This is the outer shell of a bench tube heater, 10,000 a year, at most 130 mm wide and wiped with ethanol. From the bath's centre on the bench, a hot collar of 76.8 x 52.6 mm rises to z 74.5; its flange screws up at (±48.5, ±27, 51.3) and hangs 0.45 kg at up to 70 °C. A loose cover with a rim of 104.8 x 82.7 mm stands round the collar and sheds condensate. The base meets the shell at z 8, with 2.9 mm tapping screws, like the flange's, at (±49, -94, 17) and (±26.5, 46, 32). An encoder's axis passes (0, -91.5, 38.5), leaning 35 degrees forward; its board, square to it and 14 mm lower, has a display 31.4 mm upslope under a taped window, and 14 x 7.8 mm keys at (34.7, 9.8) and (34.7, -3); four 2.2 mm tapping screws hold it at (±41, 33) and (±12.5, 1). An 8 mm jack and a switch (hole 20 x 13.2 mm) go behind.

The shell must carry the bath, keep water out and hold the controls square to a sloping face. PC-ABS V0 is tough and flame-retardant; at this volume it is moulded, with 2.2 mm walls and 2 degrees of taper.

The cover stands in a gutter at z 63, 0.4 mm clear all round, and ten ribs centre it. The deck inside rises to 70.5, so condensate stays in the gutter. The deck's opening clears the collar by about 0.2 mm and flares 15 degrees downward, which leads the collar in and gives sealant a wedge to fill.

The panel slopes at 35 degrees. A 2 mm dam round the encoder hole turns drips aside, and the window's recess has upright walls so that it leaves the mould. The board's pilots lean across the pull, so they are drilled afterwards. Jack, switch and nine air slots share a raised rear pad and one slide. The screw bosses are 6 mm across and tied to the walls.

The part in FreeCAD (millimetres):

```python
"""Housing."""

import FreeCAD as App
import Part
from FreeCAD import Vector
from math import asin, cos, degrees, radians, sin, sqrt, tan

X, Z = Vector(1, 0, 0), Vector(0, 0, 1)
DRAFT, PLAY = 1, 0.2
SKIRT = (115, -110, 42.5, 200, 9, 11)
GUTTER = (105.6, -48.5, 35, 330, 5, 10)
DECK = (96, -43.7, 31.8, 240, 5, 8)
RIM = (104.8, -48.1, 34.6, 330, 5, 9.6)
KNEE = (101.2, -45.8, 33.4, 330, 5, 9)
WALL, EDGE_R, TAPER, DECK_LEAN, SLOPE, CROWN_R = 2.2, 1.2, 2, 18, 35, 600
SKIRT_Z, GUTTER_Z, TOP_Z, DECK_Z = 8, 63, 65, 70.5
PAD_W, PAD_Y, PAD_Z = 70, 54, 46
PANEL = App.Placement(Vector(0, -91.5, 38.5), App.Rotation(X, SLOPE))
BEVEL = App.Placement(Vector(0, 35.5, TOP_Z), App.Rotation(X, -40))
BACK = App.Placement(Vector(0, PAD_Y, SKIRT_Z), App.Rotation(Z, 180) * App.Rotation(X, 90 - TAPER))
RIB_T, RIB_Z, RIB_X, RIB_YS = 1.8, 67.7, 34.6, (-28.5, 16)
JACK_AT = (-12.5, 12)
ROCKER_AT = (8.5, 12)
ROCKER_HOLE = (20, 13.2)  # 19.8 x 13 at its inner edge, as a 21 x 15 rocker switch asks of a wall of 2 to 3
BOSS_D = 6
PILOT_D = 2.4
BASE_SCREWS = [(s * x, y, z) for x, y, z in ((49, -94, 17), (26.5, 46, 32)) for s in (-1, 1)]  # foot of each boss
KNEE_Z = 68
RIM_WALL = 1.4
BLOCK_Z = 43
TUB_H = 5
COLLAR = (76.8, 52.6)
COLLAR_R = 1.5
LEDGE_Z = DECK_Z - WALL - 0.3
DECK_PLAY = 0.3
DECK_FLARE = 15
INSERT_HEAD = (6, 0.8)
FLANGE_T = 2.5
FLANGE_Z = BLOCK_Z + TUB_H + INSERT_HEAD[1]
COLLAR_SCREWS = [(x, y) for x in (-48.5, 48.5) for y in (-27, 27)]  # beside the housing's cool walls
WINDOW_W, WINDOW_LOW, WINDOW_HIGH, WINDOW_BOW, WINDOW_T, WINDOW_PLAY = 107.4, 18.4, 43.2, 430, 1, 0.2
TAPE_T, TAPE_LAND, APERTURE_W = 0.2, 2.5, 68
DISPLAY = (70, 22, 10.5)
HUB_HOLE, DAM_D, DAM_H = 10.2, 13.6, 2  # the dam under the knob leads drips round the hole
KEY = (14, 7.8)
KEY_Z = -3.8
KEYS = [(34.7, 9.8), (34.7, -3)]
BOARD_Z = -14
BOARD_SCREWS = [(s * x, y) for x, y in ((41, 33), (12.5, 1)) for s in (-1, 1)]
BOARD_PILOT_D, BOARD_PILOT_DEPTH = 1.7, 5.5  # drilled, for 2.2 tapping screws


def edges_at(shape, z):
    return [
        e for e in shape.Edges
        if abs(e.CenterOfMass.z - z) < 0.01 and all(abs(v.Z - z) < 0.01 for v in e.Vertexes)
    ]


def spread(height, angle):
    """How far a wall leans over this height."""
    return height * tan(radians(angle))


def loft(low, high):
    return Part.makeLoft([low, high], True, True)


def rectangle(width, length, z=0):
    x, y = width / 2, length / 2
    return Part.makePolygon([Vector(-x, -y, z), Vector(x, -y, z), Vector(x, y, z), Vector(-x, y, z), Vector(-x, -y, z)])


def rounded(width, length, radius, z=0, grow=0):
    """A rectangle with round corners, grown on all sides."""
    x, y = width / 2 - radius, length / 2 - radius
    r = radius + grow
    return Part.Wire([
        Part.makeCircle(r, Vector(x, y, z), Z, 0, 90),
        Part.makeLine(Vector(x, y + r, z), Vector(-x, y + r, z)),
        Part.makeCircle(r, Vector(-x, y, z), Z, 90, 180),
        Part.makeLine(Vector(-x - r, y, z), Vector(-x - r, -y, z)),
        Part.makeCircle(r, Vector(-x, -y, z), Z, 180, 270),
        Part.makeLine(Vector(-x, -y - r, z), Vector(x, -y - r, z)),
        Part.makeCircle(r, Vector(x, -y, z), Z, 270, 360),
        Part.makeLine(Vector(x + r, -y, z), Vector(x + r, y, z)),
    ])


def slot(length, width, z=0, grow=0):
    """A slot along x, grown on all sides."""
    x, r = (length - width) / 2, width / 2 + grow
    return Part.Wire([
        Part.makeCircle(r, Vector(x, 0, z), Z, -90, 90),
        Part.makeLine(Vector(x, r, z), Vector(-x, r, z)),
        Part.makeCircle(r, Vector(-x, 0, z), Z, 90, 270),
        Part.makeLine(Vector(-x, -r, z), Vector(x, -r, z)),
    ])


def bowed(width, front, rear, bow, front_r, rear_r, inset=0, z=0):
    side = width / 2 - inset
    turn = asin((width / 2 - front_r) / (bow - front_r))
    front_x, front_y = width / 2 - front_r, front + bow - (bow - front_r) * cos(turn)
    rear_x, rear_y = width / 2 - rear_r, rear - rear_r
    a = degrees(turn)
    return Part.Wire([
        Part.makeCircle(rear_r - inset, Vector(rear_x, rear_y, z), Z, 0, 90),
        Part.makeLine(Vector(rear_x, rear - inset, z), Vector(-rear_x, rear - inset, z)),
        Part.makeCircle(rear_r - inset, Vector(-rear_x, rear_y, z), Z, 90, 180),
        Part.makeLine(Vector(-side, rear_y, z), Vector(-side, front_y, z)),
        Part.makeCircle(front_r - inset, Vector(-front_x, front_y, z), Z, 180, 270 - a),
        Part.makeCircle(bow - inset, Vector(0, front + bow, z), Z, 270 - a, 270 + a),
        Part.makeCircle(front_r - inset, Vector(front_x, front_y, z), Z, 270 + a, 360),
        Part.makeLine(Vector(side, front_y, z), Vector(side, rear_y, z)),
    ])


def band(width, low, high, bow, z=0):
    """A strip between two arcs that sag toward -y."""
    x = width / 2
    sag = bow - sqrt(bow**2 - x**2)
    return Part.Wire([
        Part.Arc(Vector(-x, low + sag, z), Vector(0, low, z), Vector(x, low + sag, z)).toShape(),
        Part.makeLine(Vector(x, low + sag, z), Vector(x, high + sag, z)),
        Part.Arc(Vector(x, high + sag, z), Vector(0, high, z), Vector(-x, high + sag, z)).toShape(),
        Part.makeLine(Vector(-x, high + sag, z), Vector(-x, low + sag, z)),
    ])


def crown(depth):
    """All that lies deeper than this under a panel in the XY plane."""
    along_y = App.Placement(Vector(0, -200, -CROWN_R), App.Rotation(X, -90))
    return Part.makeCylinder(CROWN_R - depth, 400).transformed(along_y.toMatrix())


def hood(inset=0):
    """The cover up to its knee as a solid, or the room inside it."""
    return loft(bowed(*RIM, inset, GUTTER_Z), bowed(*KNEE, inset, KNEE_Z))


def rear_pad(inset):
    top = PAD_Z - inset
    size = (PAD_W - 2 * inset, 30, 4.5 - inset)
    pad = loft(rounded(*size, SKIRT_Z), rounded(*size, top, -spread(top - SKIRT_Z, TAPER)))
    pad = pad.translated(Vector(0, PAD_Y - inset - 15, 0))
    return pad.makeFillet(0.8, edges_at(pad, top))


def is_roof(face):
    u0, u1, v0, v1 = face.ParameterRange
    normal = face.normalAt((u0 + u1) / 2, (v0 + v1) / 2)
    return abs(normal.z) > 0.5 and face.CenterOfMass.z > SKIRT_Z + 1


def hull(inset=0):
    """The housing as a solid, or the room inside it."""
    top = TOP_Z - inset
    body = loft(bowed(*SKIRT, inset, SKIRT_Z), bowed(*SKIRT, inset + spread(top - SKIRT_Z, TAPER), top))
    body = body.common(crown(inset).transformed(PANEL.toMatrix()))
    body = body.cut(Part.makeBox(400, 400, 400, Vector(-200, -200, -inset)).transformed(BEVEL.toMatrix()))
    body = body.makeFillet(5 - inset, [e for e in edges_at(body, top) if abs(e.CenterOfMass.x) < 40])
    wall_edges = [e for f in body.Faces if not is_roof(f) for e in f.Edges]
    roof_edges = [e for f in body.Faces if is_roof(f) for e in f.Edges]
    body = body.makeFillet(EDGE_R, [e for e in roof_edges if any(e.isSame(w) for w in wall_edges)])
    body = body.cut(Part.Face(bowed(*GUTTER, -inset, GUTTER_Z - inset)).extrude(Vector(0, 0, TOP_Z)))
    deck_inset = inset * (1 - sin(radians(DECK_LEAN))) / cos(radians(DECK_LEAN))
    deck = loft(
        bowed(*DECK, deck_inset, GUTTER_Z - inset),
        bowed(*DECK, deck_inset + spread(DECK_Z - GUTTER_Z, DECK_LEAN), DECK_Z - inset),
    )
    deck = deck.makeFillet(0.8, edges_at(deck, DECK_Z - inset))
    return body.fuse(deck).fuse(rear_pad(inset)).removeSplitter()


def window_recess(margin=WINDOW_PLAY, depth=WINDOW_T + TAPE_T):
    """Its walls are upright, so that it leaves the mould."""
    low = PANEL.multVec(Vector(0, WINDOW_LOW - margin, 0)).y
    high = PANEL.multVec(Vector(0, WINDOW_HIGH + margin, -WINDOW_T - TAPE_T)).y
    plan = Part.Face(band(WINDOW_W + 2 * margin, low, high, WINDOW_BOW * cos(radians(SLOPE))))
    return plan.extrude(Vector(0, 0, DECK_Z)).cut(crown(depth).transformed(PANEL.toMatrix()))


def aperture():
    """The digits show through it; the display stays behind the panel."""
    height = DAM_H - KEY_Z
    plan = Part.Face(band(APERTURE_W, WINDOW_LOW + TAPE_LAND, WINDOW_HIGH - TAPE_LAND, WINDOW_BOW, KEY_Z))
    hole = plan.extrude(Vector(0, 0, height))
    return hole.makeFillet(1, [e for e in hole.Edges if abs(e.Length - height) < 0.01])


def deck_opening():
    """It flares downward, to lead the collar in and to hold the sealant."""
    size = (COLLAR[0] + 2 * DECK_PLAY, COLLAR[1] + 2 * DECK_PLAY, COLLAR_R + DECK_PLAY)
    return loft(rounded(*size, LEDGE_Z, spread(DECK_Z - LEDGE_Z, DECK_FLARE)), rounded(*size, DECK_Z))


def rear_openings():
    """For the jack, the power switch and warm air"""
    depth = WALL + PLAY
    lean = spread(depth, TAPER + DRAFT)
    jack = Part.makeCone(4 + PLAY - lean, 4 + PLAY, depth, Vector(*JACK_AT, -depth))
    rocker = loft(rectangle(ROCKER_HOLE[0] - 2 * lean, ROCKER_HOLE[1] - 2 * lean, -depth), rectangle(*ROCKER_HOLE))
    openings = [jack, rocker.translated(Vector(*ROCKER_AT, 0))]
    for i in range(9):
        upright = App.Placement(Vector(5 * (i - 4), 29, 0), App.Rotation(Z, 90))
        openings.append(loft(slot(10, 2.4, -depth, -lean), slot(10, 2.4)).transformed(upright.toMatrix()))
    return Part.makeCompound(openings).transformed(BACK.toMatrix())


def panel_openings():
    up = Vector(0, 0, DAM_H - KEY_Z)
    openings = [aperture(), Part.Face(rounded(HUB_HOLE, HUB_HOLE, 3.3, KEY_Z)).extrude(up)]
    for x, y in KEYS:
        key = Part.Face(slot(KEY[0] + 2 * PLAY, KEY[1] + 2 * PLAY, KEY_Z)).extrude(up)
        openings.append(key.translated(Vector(x, y, 0)))
    return Part.makeCompound(openings).transformed(PANEL.toMatrix())


def housing_shell():
    """Without the panel's openings."""
    bosses = BASE_SCREWS + [(x, y, FLANGE_Z + FLANGE_T) for x, y in COLLAR_SCREWS]

    # it keeps the wall's thickness behind the window's ends
    width = DISPLAY[0] + 3
    backing = window_recess(1.5, WALL + WINDOW_T).cut(Part.makeBox(width, 400, 400, Vector(-width / 2, -200, -200)))

    # board seats, key seat and bosses tied to the walls
    parts = []
    below = Part.makeBox(400, 400, 400, Vector(-200, -200, BOARD_Z - 400)).transformed(PANEL.toMatrix())
    for x, y in BOARD_SCREWS:
        foot = PANEL.multVec(Vector(x, y, BOARD_Z)) - Vector(0, 1.6, 5)
        seat = loft(slot(7.8, 4.4), slot(7.8, 4.4, 26, spread(26, DRAFT / 2)))
        seat = seat.transformed(App.Placement(foot, App.Rotation(Z, 90)).toMatrix())
        parts.append(seat.cut(below))
    size = (KEY[0] + 2.4, KEYS[0][1] - KEYS[1][1] + KEY[1] + 2.4, 4)
    key_seat = loft(rounded(*size, KEY_Z), rounded(*size, KEY_Z + 2, spread(2, SLOPE + 5)))
    key_seat = key_seat.translated(Vector(KEYS[0][0], (KEYS[0][1] + KEYS[1][1]) / 2, 0))
    parts.append(key_seat.transformed(PANEL.toMatrix()))
    grow = spread(20, DRAFT / 2)
    for x, y, z in bosses:
        parts.append(Part.makeCone(BOSS_D / 2, BOSS_D / 2 + grow, 20, Vector(x, y, z)))
        tie = loft(rectangle(9, 1.3), rectangle(9 + 2 * grow, 1.3 + 2 * grow, 20))
        parts.append(tie.translated(Vector(x + (4.5 if x > 0 else -4.5), y, z)))
    pilots = [Part.makeCone(PILOT_D / 2, PILOT_D / 2 - 0.18, 20, Vector(*foot)) for foot in bosses]
    inside = parts[0].multiFuse(parts[1:]).cut(Part.makeCompound(pilots))
    inside = inside.fuse(backing).common(hull(WALL / 2))

    # they centre the cover
    lean = spread(RIB_Z - GUTTER_Z, DRAFT)
    bars = []
    for x in (-RIB_X, 0, RIB_X):
        bar = loft(rectangle(RIB_T, 120, GUTTER_Z), rectangle(RIB_T - 2 * lean, 120 - 2 * lean, RIB_Z))
        bars.append(bar.translated(Vector(x, 0, 0)))
    for y in RIB_YS:
        bar = loft(rectangle(120, RIB_T, GUTTER_Z), rectangle(120 - 2 * lean, RIB_T - 2 * lean, RIB_Z))
        bars.append(bar.translated(Vector(0, y, 0)))
    ribs = bars[0].multiFuse(bars[1:]).common(hood(RIM_WALL + PLAY))

    dam = Part.makeCone(DAM_D / 2 + spread(DAM_H + 0.5, SLOPE + 5), DAM_D / 2, DAM_H + 0.5, Vector(0, 0, -0.5))
    shell = hull().fuse(ribs).fuse(dam.transformed(PANEL.toMatrix()))
    shell = shell.cut(hull(WALL)).cut(rear_openings())
    shell = shell.fuse(inside).removeSplitter()
    return shell.cut(window_recess()).cut(deck_opening())


housing = housing_shell().cut(panel_openings())
board_pilots = [
    Part.makeCylinder(BOARD_PILOT_D / 2, BOARD_PILOT_DEPTH, Vector(x, y, BOARD_Z)) for x, y in BOARD_SCREWS
]
housing = housing.cut(Part.makeCompound(board_pilots).transformed(PANEL.toMatrix()))

result = housing
Part.show(result)
```
